The floating brush deck of a cleaning machine is kept level by an upper link, and this part anchors that link to the deck. The deck is a channel of 3 mm steel, 314 mm from front wall to rear wall, with bends of 6 mm outside radius. Taking the front wall's outer face and the roof's top as datum, the link's pivot lies 183 mm back and 85 mm up. The link swings beside the anchor, its bush beginning 4.1 mm to the left of the deck's centre plane, on a shoulder bolt with an M8 thread 8 mm long. If the deck hits a threshold, the link pulls or pushes with about 2 kN along its own line, which at work rises about 17° towards the front. Plan for 300 a year.

A 2 kN force 85 mm above a 3 mm roof would buckle the sheet if it came in through a short lug. The anchor is therefore a long upright plate welded along the roof, which spreads the tilting load to both walls.

It is 298 mm long and stops 8 mm short of each wall's outer face, just clear of the bends. At its ends it is only 10 to 15 mm high. Near the pivot it rises in a broad triangle to a rounded head.

I choose 8 mm S235, cut by laser. That matches the bolt's thread, which is tapped directly into the plate, and centres the plate on the deck. About 50 mm below the pivot the triangle is some 85 mm wide: 2,000 × 50 / (8 × 85² / 6) gives about 10 MPa. The low ends work harder. With the link's slope, the 2 kN loads the rear wall with (1,910 × 85 + 580 × 183) / 314 = 855 N. In the plate 33 mm from that wall's outer face, where it is 16.4 mm high, 855 × 33 / (8 × 16.4² / 6) gives about 79 MPa, if the roof doesn't help. That is a third of the steel's yield point of 235 MPa, so stiffness and weld length govern here, not strength.

CAD program (build123d, mm):

```python
"""Deck spine. It carries the upper link's pull to both walls of the housing.

The origin is the machine's, on the floor under its rear axle, with the front to -y and the left to +x.
The front wall's outer face lies at y = -478, the roof's top at z = 130 and the deck's centre plane at x = 0.
"""

import math
from build123d import *

def V(p):
    return Vector(*p)


def corners(points, radius=0, grow=0):
    """The corners (point, radius) of a polygon, anticlockwise, grown or shrunk all round."""
    given = list(zip(points, radius if isinstance(radius, (list, tuple)) else [radius] * len(points)))
    if sum(a[0] * b[1] - a[1] * b[0] for a, b in zip(points, points[1:] + points[:1])) < 0:
        given.reverse()
    moved = []
    for k, (p, r) in enumerate(given):
        a, b = (V(p) - V(given[k - 1][0])).normalized(), (V(given[(k + 1) % len(given)][0]) - V(p)).normalized()
        q = V(p) + (a + b).cross(Vector(0, 0, grow / (1 + a.dot(b))))
        moved.append(((q.X, q.Y), max(r + math.copysign(1, a.cross(b).Z) * grow, 0) if r else 0))
    return moved


def outline(points, radius=0, grow=0, plane=Plane.XY):
    """A sketch of a polygon with rounded corners (one radius, or one for each)."""
    moved = corners(points, radius, grow)
    with BuildSketch(plane) as s:
        Polygon(*[p for p, r in moved], align=None)
        for p, r in moved:
            if r:
                fillet(s.vertices().sort_by_distance((*p, 0))[0], r)
    return s.sketch


LEFT = (1, 0, 0)
FOOT = (Align.CENTER, Align.CENTER, Align.MIN)


def spots(points, way, on=Plane.XY):
    """Places for fasteners, with z pointing out of the work."""
    return [on.location * Plane(p, z_dir=way).location for p in points]


def down(places, depth):
    return [place * Pos(0, 0, -depth) for place in places]


def holes(places, d, depth, above=0):
    with Locations(*down(places, depth)):
        Cylinder(d / 2, depth + above, align=FOOT, mode=Mode.SUBTRACT)


DECK_Y = (-478, -164)
DECK_TOP = 130
LONG_LUG = 85
LUG_T = 8
UPPER_LINK_Y = -295
SPINE_PIVOT = (UPPER_LINK_Y, DECK_TOP + LONG_LUG)

(y, z), front, rear = SPINE_PIVOT, DECK_Y[0] + 8, DECK_Y[1] - 8
with BuildPart() as p:
    extrude(outline([(front, DECK_TOP), (rear, DECK_TOP), (rear, 140), (y + 45, 160), (y + 16, z + 16), (y - 16, z + 16), (y - 45, 165), (front, 145)],
                    [0, 0, 4, 30, 14, 14, 30, 4], plane=Plane.YZ), LUG_T / 2, both=True)
    holes(spots([(LUG_T / 2, y, z)], LEFT), 8, LUG_T)

result = p.part
```
